Inside a robot's pedestal, this part steadies the column at 890 mm above the floor and supports the sheet cover that lies on it. Positions are from the column's axis. It rests on two steel beams with M6 threads at x = −110, 70 and 250, on the lines y = −330 and y = 260. The cover's inside runs from x = −198 to 333 and y = −443 to 383, and its seams may be several millimetres out. The column is 163 mm square and may also stand a few millimetres off. Four clamps below hold it, each with two M8 screws 40 mm either side of the centre line and 106.5 mm from the axis. They pass on 2 kN in any level direction. Cables come down through a 36 mm grommet in the cover at (235, 50), an air regulator's 16 mm neck goes up at (240, 325), and a control box is held by M5 screws from below at (−167, −275) and (93, −275). Dry hall; 500 a year.

The load lies in the deck's own plane, so a flat sheet is the stiffest simple form and needs no ribs. S235, 7.94 mm thick, gives the clamps' M8 screws about 6.5 mm of thread without welded nuts. It is laser cut, tapped and powder coated.

It measures 507 × 760 mm and stays 12 mm inside the cover at the sides, so a crooked weld doesn't touch it. The opening for the column is 175 mm square, which leaves 6 mm all round. The column can then be set upright first, and the clamps take up what remains.

The six beam screws are countersunk, because the cover lies directly on top. The cable hole is 56 mm, wider than the grommet above it, so the cables hang clear of the steel. The control box's holes are 15 mm for M5 screws, and the regulator's is 26 mm, so each has 5 mm all round. Plain clearance holes of 6.6 and 17.5 mm, with the cover's own of 5.5 and 17.5 mm, would let the cover sit only 1 and 1.5 mm off, not the several millimetres that its seams may be out. The box takes M5 × 20 screws with 25 mm washers 1.5 mm thick, which cover their holes even at 5 mm off. The regulator's 52 mm shoulder covers its hole from below. Its nut on the cover is only 24 mm wide and would pull the sheet into the hole, so a washer of 50 × 3 mm goes under it.

CAD program (CadQuery, mm):

```python
"""Deck."""

import cadquery as cq

CLEARANCE = {2.5: 2.9, 3: 3.4, 4: 4.5, 5: 5.5, 6: 6.6, 8: 9, 10: 11, 12: 13.5, 16: 17.5}
SUNK_HEAD = 2.24  # ISO 10642, times the thread
CABINET_X = (-200, 335)
SKIN_T = 1.9
POST_Y = (-330, 260)
DECK_T = 7.94
FRAME_GAP = 12
COLUMN_GAP = 6
COVER_PLAY = 5  # round the control box's screws and the regulator's neck, for the scatter of the cover's seams
JAW_SCREWS = (40, 25)
DECK_Y = (-400, 360)
CONTROL_AT = (-37, -305)
CONTROL_PITCH = (260, 30)
GROMMET_AT, GROMMET_D = (235, 50), 36
AIR_AT = (240, 325)
OUTER = 163
INSIDE_X = (CABINET_X[0] + SKIN_T, CABINET_X[1] - SKIN_T)
FRAME_X = (INSIDE_X[0] + FRAME_GAP, INSIDE_X[1] - FRAME_GAP)
DECK_SCREWS = [(x, y) for x in (-110, 70, 250) for y in POST_Y]
CONTROL_SCREWS = [(CONTROL_AT[0] + side * CONTROL_PITCH[0] / 2, CONTROL_AT[1] + CONTROL_PITCH[1]) for side in (-1, 1)]


def column_hole(gap):
    side = OUTER + 2 * gap
    return cq.Workplane("XY").rect(side, side).extrude(DECK_T).edges("|Z").fillet(8 + gap)


def make_deck():
    deck = (
        cq.Workplane("XY")
        .box(FRAME_X[1] - FRAME_X[0], DECK_Y[1] - DECK_Y[0], DECK_T, centered=False)
        .translate((FRAME_X[0], DECK_Y[0], 0))
        .edges("|Z")
        .fillet(8)
        .cut(column_hole(COLUMN_GAP))
    )
    top = deck.faces(">Z").workplane(origin=(0, 0, 0))
    deck = top.pushPoints([GROMMET_AT]).hole(GROMMET_D + 20)
    top = deck.faces(">Z").workplane(origin=(0, 0, 0))
    deck = top.pushPoints([AIR_AT]).hole(16 + 2 * COVER_PLAY)
    top = deck.faces(">Z").workplane(origin=(0, 0, 0))
    deck = top.pushPoints(CONTROL_SCREWS).hole(5 + 2 * COVER_PLAY)
    top = deck.faces(">Z").workplane(origin=(0, 0, 0))
    deck = top.pushPoints(DECK_SCREWS).cskHole(CLEARANCE[6], round(SUNK_HEAD * 6, 2), 90)

    # two threads for each of the four jaws
    across, out = 2 * JAW_SCREWS[0], OUTER + 2 * JAW_SCREWS[1]
    for pitch in ((across, out), (out, across)):
        deck = deck.faces(">Z").workplane(origin=(0, 0, 0)).rarray(*pitch, 2, 2).hole(8)
    return deck


result = make_deck()
```
